In a pinch, the index finger of this prosthetic hand presses on the thumb's tip, the piece wanted here. Measure from its joint axis, with angles from the neighbouring link toward the palm side.

- Link: tongue 7.5 mm wide, hub radius 5.5, lip radius 9, ending at 140° when open. Hollows of 9.1 mm radius flank it, with lands at 8.8 mm radius from −25° to 45°.
- A groove 7.5 mm wide in the link's palm side is free for this piece to enter.
- 60° of swing. Little of the joint should show as an open gap.
- A 6.5 × 3 mm rubber bar at −27°, held at both ends.
- A 0.8 mm tendon arrives from radius 20 mm, 27°, pulls up to 75 N and is tied here, within reach from outside. It must not curl the tip out from under a pinched object.
- The pad must grip smooth things.
- One per hand, 100 hands a year.

Grip and a closed look drive this piece. The pad has three sloping ridges, 0.9 mm wide and 0.5 mm high, so it is printed in PLA on its end in fine 0.12 mm layers. On smooth things, though, bare ridges of hard PLA add next to no friction: it stays near 0.3, where rubber gives about 0.8. So the pad, ridges and all, gets a coat of brushed-on liquid rubber, about 0.2 mm thick, kept out of the joint, the hollow under the pad and the tendon's pocket. A thicker coat would rub: with the thumb folded right in, the palm leaves 0.8 mm round its bare skin, of which ridge and coat take 0.5 + 0.2 = 0.7 mm. The coat wears first on the ridges, and is renewed when PLA shows there.

The fork has an 8.1 mm slot and cheeks of 8.5 mm radius, which bear on the link's lands with 0.3 mm of play. A full wedge for 60° would leave the joint gaping. The sides therefore open by only 20°, and the link swings into a hollow under the pad. Two fins carry the pad across that hollow. Together they are 6.9 mm wide, enter the link's groove, and leave a 2.6 mm slit between them for the tendon.

The tendon enters at 7.2 mm from the axis. That short lever keeps the curling torque low against the pinch. It is tied round a 3 mm post in an open pocket, where 75 × 5 / 8 / 2.65 gives 18 MPa in bending.

The part in CadQuery (millimetres):

```python
"""Thumb tip, drawn from the thumb's base joint: the tip's own joint axis runs along y through x = -31, z = 0, with the link toward +x and the palm side toward -z."""

import cadquery as cq
from math import cos, dist, hypot, radians, sin, tan

SEAM = 0.6  # round the cheeks and the tongue's lip
SIDE_PLAY = 0.3  # beside the tongue
HUB_R, HUB_PLAY = 5.5, 0.3  # the tendon's pull bears on the cheeks, in the link's lands, and not on the hub
BAR_W, BAR_H, KEY_L = 6.5, 3, 2.2
BAR_PLAY = 0.2
WINDOW = (BAR_W + BAR_PLAY, BAR_H + BAR_PLAY)  # the soaped bar slides through
LEAD_IN = 0.4

# The joint: angles run from the tongue's own link toward the palm side
CHEEK = 8.5  # radius of the fork's cheeks
LIP = 9  # radius of the tongue's end
AT = (-31, 0)  # x and z of the axis in the digit
SWING = 60
TONGUE = 7.5
WINDOW_TURN = -27
BACK = -90  # where the link's shoulders end on the back of the hand
SHOULDER = 68  # where they end on the palm side; the fork begins one swing further on
LEDGE = 140  # where the lip lands when the digit is open
TWIST = 5  # free length of the bar on each side of the seat
WAIST = 4  # the bar's width along them

KNOT, KNOT_OPENS = (-49, -15), -110  # x and z of the post that the tendon is tied to, and the angle at which its pocket opens
ROWS = (  # control sections of the skin: x and z on the back, x and z on the pad, width
    (20, 12, 20, -17, 26), (9, 15, 9, -17, 26), (-1, 14, -2, -16, 25), (-9, 11, -8, -15, 22), (-19, 8, -16, -15, 19), (-30, 7, -25, -14, 19),
    (-35, 3, -27, -15, 22), (-39, -2, -29, -19, 25), (-47, -7, -37, -23, 23), (-57, -12, -48, -24, 20), (-59, -15, -54, -22, 12))
FULL = 1.12  # 1 makes the sections ellipses
THUMB_MOUTH = (7.2, 110)
PAD_GAP = 20
NAIL_AT, NAIL_W, NAIL_DEEP, NAIL_FLANK = 0.25, 0.5, 2.8, 30  # the notch under each nail's edge; NAIL_AT is a share of the tip's height
RIDGE_SLOPE, RIDGE_W, RIDGE_H, RIDGES = 25, 0.9, 0.5, (-3.4, 0.4, 2.6)  # round the thumb's pad, under a brushed-on coat of rubber, 0.2 thick, that isn't drawn
RIDGE_CLEAR, RIDGE_FROM = 14, 103  # they begin at this radius and angle about the joint
CHANNEL_D = 2
MOUTH_R, MOUTH_TURN = 5, 35  # each channel ends in a trumpet
FAN = 5
KNOT_L, KNOT_W, KNOT_R, POST_D = 7, 5, 1.5, 3  # the pocket in each tip, and the post across it


def faired(cage, t):
    """The section at t along a cubic B-spline through a cage of control sections."""
    spans = len(cage) - 3
    k = min(int(t), spans - 1)
    knot = lambda i: min(max(i, 0), spans)
    rings = cage[k:k + 4]
    for step in (1, 2, 3):
        shares = [(t - knot(k + i + step - 3)) / (knot(k + i + 1) - knot(k + i + step - 3)) for i in range(4 - step)]
        rings = [[tuple(u + (v - u) * s for u, v in zip(p, q)) for p, q in zip(a, b)] for a, b, s in zip(rings, rings[1:], shares)]
    return rings[0]


def sections(cage, short=0.0, count=60, fine=300):
    """Sections at even steps, since a loft through uneven ones bulges."""
    step = (len(cage) - 3 - short) / fine
    rings = [faired(cage, i * step) for i in range(fine + 1)]
    run = [0]
    for a, b in zip(rings, rings[1:]):
        run.append(run[-1] + sum(map(dist, a, b)))
    even = []
    for k in range(count):
        s = run[-1] * k / (count - 1)
        i = min(sum(r <= s for r in run), fine) - 1
        even.append(faired(cage, (i + (s - run[i]) / (run[i + 1] - run[i])) * step))
    return even


def ring_wire(ring):
    """The closed, uniform cubic B-spline of eight control points, in four edges."""
    p = [cq.Vector(*q) for q in ring]
    knots = [(p[i] + p[(i + 1) % 8] * 4 + p[(i + 2) % 8]) * (1 / 6) for i in range(8)]
    slopes = [(p[(i + 2) % 8] - p[i]) * 0.5 for i in range(8)]
    return cq.Wire.assembleEdges([
        cq.Edge.makeSpline(
            [knots[k], knots[k + 1], knots[(k + 2) % 8]],
            tangents=[slopes[k], slopes[(k + 2) % 8]],
            parameters=[0.0, 1.0, 2.0],
            scale=False,
        )
        for k in (0, 2, 4, 6)
    ])


def digit_skin(grow=0.0):
    """A whole finger or thumb, closed by a dome."""
    size = 6 / (4 + 2 * FULL * cos(radians(45)))
    cage = []
    for xb, zb, xp, zp, width in ROWS:
        centre, up = cq.Vector(xb + xp, 0, zb + zp) * 0.5, cq.Vector(xb - xp, 0, zb - zp) * 0.5
        up, across = up + up.normalized() * grow, cq.Vector(0, width / 2 + grow, 0)
        cage.append([centre + (across * cos(radians(a)) + up * sin(radians(a))) * (size * (FULL if a % 90 else 1)) for a in range(315, -45, -45)])
    cage.append([centre + (p - centre) * 0.02 for p in cage[-1]])
    rings = sections([[p.toTuple() for p in ring] for ring in cage], short=0.04)
    return cq.Workplane(obj=cq.Solid.makeLoft([ring_wire(ring) for ring in rings]))


def joint_plane(y=0, turn=0):
    """Square to the axis, with x toward the tongue's link and y toward the palm side."""
    return cq.Workplane(cq.Plane((AT[0], y, AT[1]), (cos(radians(turn)), 0, -sin(radians(turn))), (0, 1, 0)))


def polar(radius, angle):
    return (radius * cos(radians(angle)), radius * sin(radians(angle)))


def fan(radius, start, end, half):
    """A sector about the joint's axis, reaching half to each side."""
    return (
        joint_plane(-half)
        .moveTo(*polar(radius, start))
        .threePointArc(polar(radius, (start + end) / 2), polar(radius, end))
        .lineTo(0, 0)
        .close()
        .extrude(2 * half)
    )


def disc(radius, half):
    return joint_plane(-half).circle(radius).extrude(2 * half)


def fork_slot(reach):
    """The slot between a fork's cheeks, with the ledge for the lip, the hub's bearing and the bores in which the bar twists."""
    half = TONGUE / 2 + SIDE_PLAY
    lead = (  # leads the bar into the far window
        joint_plane(-(half + LEAD_IN), WINDOW_TURN)
        .rect(*WINDOW)
        .workplane(offset=LEAD_IN)
        .rect(WINDOW[0] + 2 * LEAD_IN, WINDOW[1] + 2 * LEAD_IN)
        .loft(ruled=True)
    )
    return (
        fan(reach, BACK - 2, SHOULDER + SWING, half)
        .union(fan(LIP + SEAM, LEDGE, BACK + 360, half))
        .union(disc(HUB_R + HUB_PLAY, half))
        .union(disc(hypot(WAIST, BAR_H) / 2 + BAR_PLAY, KEY_L / 2 + TWIST))
        .union(lead)
    )


def cheek_waste(reach, half, swing=SWING):
    """What lies outside a fork's round cheeks, with the wedge that lets the joint close."""
    return fan(reach, BACK - 2, SHOULDER + swing, half).cut(disc(CHEEK, half))


def trumpet(at, toward, throat, length=LEAD_IN, past=2):
    """A rounded mouth, over which the cord turns; behind its throat it widens again."""
    depth, rim = MOUTH_R * sin(radians(MOUTH_TURN)), throat + MOUTH_R * (1 - cos(radians(MOUTH_TURN)))
    middle = (throat + MOUTH_R * (1 - cos(radians(MOUTH_TURN / 2))), MOUTH_R * sin(radians(MOUTH_TURN / 2)) - depth)
    normal = cq.Vector(0, -1, 0)
    return (
        cq.Workplane(cq.Plane(at, toward.cross(normal), normal))
        .moveTo(throat, -depth)
        .threePointArc(middle, (rim, 0))
        .lineTo(rim, past)
        .lineTo(0, past)
        .lineTo(0, -depth - length)
        .lineTo(throat + length * tan(radians(FAN)), -depth - length)
        .close()
        .revolve(360, (0, 0, 0), (0, 1, 0))
    )


def channel(start, end, past=1.5):
    """A cord's channel, with a trumpet at each mouth."""
    toward = (end - start).normalized()
    return (
        cq.Workplane(cq.Plane(start - toward * past, normal=toward))
        .circle(CHANNEL_D / 2)
        .extrude((end - start).Length + 2 * past)
        .union(trumpet(start, toward * -1, CHANNEL_D / 2 - 0.1))
        .union(trumpet(end, toward, CHANNEL_D / 2 - 0.1))
    )


def thumb_hood(gap, reach, play=SIDE_PLAY):
    """The thumb's joints show only a narrow wedge: the first segment swings into a hollow under the web and under the pad"""
    swung_thumb = digit_skin(play).rotate((AT[0], 0, AT[1]), (AT[0], 1, AT[1]), SWING)
    return cheek_waste(55, 20).intersect(swung_thumb).union(cheek_waste(reach, 22, swing=gap))


def pad_fins():
    """Two fins carry the thumb's pad across the wedge, with the tendon between them, and stand under the ledge."""
    slit, half = CHANNEL_D / 2 + SIDE_PLAY, TONGUE / 2
    inner, outer = (
        fan(reach, SHOULDER + 2, LEDGE, width).cut(disc(HUB_R + HUB_PLAY, width))
        for reach, width in ((30, half - SIDE_PLAY), (CHEEK, half + 2 * SIDE_PLAY))
    )
    return inner.union(outer).cut(fan(35, SHOULDER, THUMB_MOUTH[1], slit))


def tip(fork, ridges):
    """A fork with its windows, the tendon's channel, the pocket and post for its knot, and the nail's edge."""
    xb, zb, xp, zp, width = ROWS[-1]
    x, z = KNOT
    piece = digit_skin().union(ridges)
    for waste in fork:
        piece = piece.cut(waste)

    # The bar's way through the fork
    piece = piece.cut(joint_plane(-20, WINDOW_TURN).rect(*WINDOW).extrude(40))

    start = joint_plane().plane.toWorldCoords(polar(*THUMB_MOUTH))
    piece = piece.cut(channel(start, cq.Vector(x, 0, z)))

    pocket = (
        cq.Workplane(cq.Plane((x, 0, z), (0, 1, 0), (cos(radians(KNOT_OPENS)), 0, sin(radians(KNOT_OPENS)))))
        .workplane(offset=-POST_D)
        .placeSketch(cq.Sketch().rect(KNOT_W, KNOT_L).vertices().fillet(KNOT_R))
        .extrude(14)
    )
    post_half = KNOT_W / 2 + LEAD_IN
    post = cq.Workplane(cq.Plane((x, -post_half, z), (1, 0, 0), (0, 1, 0))).circle(POST_D / 2).extrude(2 * post_half)
    nail = (
        cq.Workplane(cq.Plane((xb + (xp - xb) * NAIL_AT, -width, zb + (zp - zb) * NAIL_AT), (xp - xb, 0, zp - zb), (0, 1, 0)))
        .polyline([(0, -NAIL_DEEP), (NAIL_W, -NAIL_DEEP), (NAIL_W + 2 * NAIL_DEEP * tan(radians(NAIL_FLANK)), NAIL_DEEP), (0, NAIL_DEEP)])
        .close()
        .extrude(2 * width)
    )
    return piece.cut(pocket).union(post).cut(nail)


ridges = (
    cq.Workplane(cq.Plane((0, 20, 0), (cos(radians(RIDGE_SLOPE)), 0, sin(radians(RIDGE_SLOPE))), (0, -1, 0)))
    .pushPoints([(-45, -level) for level in RIDGES])
    .rect(40, RIDGE_W)
    .extrude(40)
    .cut(disc(RIDGE_CLEAR, 20).union(fan(30, 0, RIDGE_FROM, 20)))
    .intersect(digit_skin(RIDGE_H))
)

result = tip([waste.cut(pad_fins()) for waste in (thumb_hood(PAD_GAP, 110), fork_slot(CHEEK))], ridges)
```
